This part closes the motor side of a small roller clutch in a prosthetic hand, and guides a shaft with a gear on its free end. Lengths are from the cover's seat on the motor plate, positive into the clutch.

- Motor plate: 2 mm thick, and its hole can be made to suit. The shaft must lie 18 mm from the motor's.
- Clutch ring: 22 mm outside, 15 mm bore, beginning at 1 mm. Four M1.6 screws on 9.25 mm radius at 30, 150, 210 and 330° pass through.
- Two flanged ball bearings, 6 x 10 x 3 mm, flange 11.2 x 0.6 mm. Their inner rings are fixed to the shaft, from -3.8 to 2.5 mm.
- Gear load: 57 N at -9 mm.
- The shaft must be held both ways along its axis.
- 6 a year.

The gear hangs outside both bearings, whose centres are only 3.3 mm apart. The outer one therefore takes 57 x 10 / 3.3 = 173 N, three times the gear's force. The bearings must sit as far apart as the length allows, in one true bore.

That bore is 10 mm and runs from -3.2 to 1.9 mm. The bearings go in from both ends, and their flanges stop on its ends, so they locate the shaft each way without a ring or a nut. On the clutch side a recess of 11.5 mm sinks the flange. The outer rings slide in, which keeps their play.

Outside, a 12 mm neck with a wall of about 1 mm fits a reamed hole in the motor plate and sets the gears' distance. A 14.98 mm spigot centres the clutch ring. Neck, bore and spigot are turned true to each other from 7075-T6. Four 1.8 mm holes pass the screws.

The model, in build123d:

```python
"""Input cover. One bore seats both bearings of the input shaft; their flanges locate it each way."""

from collections import namedtuple
from math import cos, radians, sin
from build123d import *

LEAD_IN = 0.3
PITCH = {1.6: 0.35, 2: 0.4, 2.5: 0.45, 3: 0.5, 4: 0.7, 6: 0.75, 35: 1}
CLEARANCE = {1.6: 1.8, 2: 2.2, 2.5: 2.7}
RUNNING = 0.04
GEAR_W = 4
GEAR_Z = -11
CLUTCH_HUB_L = 3
CLUTCH_D = 22
CLUTCH_BORE = 15
CLUTCH_SCREW_R = 9.25
CLUTCH_SCREW_ANGLES = (30, 150, 210, 330)
COVER_FLANGE = 1
COVER_SPIGOT = 1.5
CAPSTAN_BEARING = (6, 10, 3)
BEARING_FLANGE = (0.6, 0.6)
INPUT_BEARING = CAPSTAN_BEARING
INPUT_NECK_D = 12
INPUT_RECESS_D = 11.5
CLUTCH_IN = COVER_FLANGE + COVER_SPIGOT
COLLAR_T = 0.2
UP = (0, 0, 1)
Bore = namedtuple("Bore", "at along d depth kind mouth", defaults=("drill", 0))  # kind: drill, ream, flat or tap; mouth: diameter of its chamfer


def polar(r, angle):
    return r * cos(radians(angle)), r * sin(radians(angle))


def core_depth(hole):
    """A tapped hole is drilled two pitches deeper than its thread."""
    return hole.depth + 2 * PITCH[hole.d]


def pilot(hole):
    """The drill for a hole: the tap's core, a little under the reamer, or the hole's own size."""
    return round({"tap": hole.d - PITCH.get(hole.d, 0), "ream": round(hole.d - (0.1 if hole.d < 3 else 0.2), 1)}.get(hole.kind, hole.d), 2)


def sink(holes):
    """Cuts the holes into the part that is being built."""
    tools = []
    for hole in holes:
        mouth = Plane(hole.at, z_dir=hole.along)
        tools.append(Solid.make_cylinder(hole.d / 2, hole.depth, mouth))
        if hole.kind == "tap":
            tools.append(Solid.make_cylinder(pilot(hole) / 2, core_depth(hole), mouth))
        if hole.mouth:
            tools.append(Solid.make_cone(hole.mouth / 2, hole.d / 2 - 0.1, (hole.mouth - hole.d) / 2 + 0.1, mouth))
    for tool in tools:
        add(tool, mode=Mode.SUBTRACT)


def outline(points, plane=Plane.XY, radius=0):
    """A sketch through the points, with its corners rounded."""
    area = sum(a[0] * b[1] - b[0] * a[1] for a, b in zip(points, points[1:] + points[:1]))
    with BuildSketch(plane) as sketch:
        Polygon(*(points if area > 0 else points[::-1]), align=None)
        if radius:
            fillet(sketch.vertices(), radius)
    return sketch.sketch


def spin(outside, inside=None, mode=Mode.ADD):
    """Revolves (radius, z) profiles about Z; both run the same way."""
    inside = inside or [(0, outside[0][1]), (0, outside[-1][1])]
    revolve(outline(outside + inside[::-1], Plane.XZ), Axis.Z, mode=mode)


def chamfered(d, z0, z1, first=LEAD_IN, last=LEAD_IN):
    """The profile of a round length from z0 to z1. Negative chamfers open a bore."""
    r, way = d / 2, 1 if z1 > z0 else -1
    start = [(r - first, z0), (r, z0 + way * abs(first))] if first else [(r, z0)]
    return start + ([(r, z1 - way * abs(last)), (r - last, z1)] if last else [(r, z1)])


def clutch_screw_holes(z, depth, kind="drill"):
    return [Bore((*polar(CLUTCH_SCREW_R, angle), z), UP, 1.6 if kind == "tap" else CLEARANCE[1.6], depth, kind) for angle in CLUTCH_SCREW_ANGLES]


COVER_RIM = chamfered(CLUTCH_D, 0, COVER_FLANGE, 0, 0) + chamfered(CLUTCH_BORE - RUNNING / 2, COVER_FLANGE, CLUTCH_IN, 0, 0.2)
INPUT_SHOULDER_Z = GEAR_Z + GEAR_W + CLUTCH_HUB_L
INPUT_BEARING_Z = INPUT_SHOULDER_Z + COLLAR_T
INPUT_SEAT = (INPUT_BEARING_Z + BEARING_FLANGE[1], CLUTCH_IN - BEARING_FLANGE[1])
INPUT_COVER_OUTSIDE = chamfered(INPUT_NECK_D - RUNNING, INPUT_SEAT[0], 0, LEAD_IN, 0) + COVER_RIM
INPUT_COVER_INSIDE = chamfered(INPUT_BEARING[1], *INPUT_SEAT, -0.2, -0.2) + chamfered(INPUT_RECESS_D, INPUT_SEAT[1], CLUTCH_IN, 0, 0)  # H7

with BuildPart() as cover:
    spin(INPUT_COVER_OUTSIDE, INPUT_COVER_INSIDE)
    sink(clutch_screw_holes(0, COVER_FLANGE))

result = cover.part
```
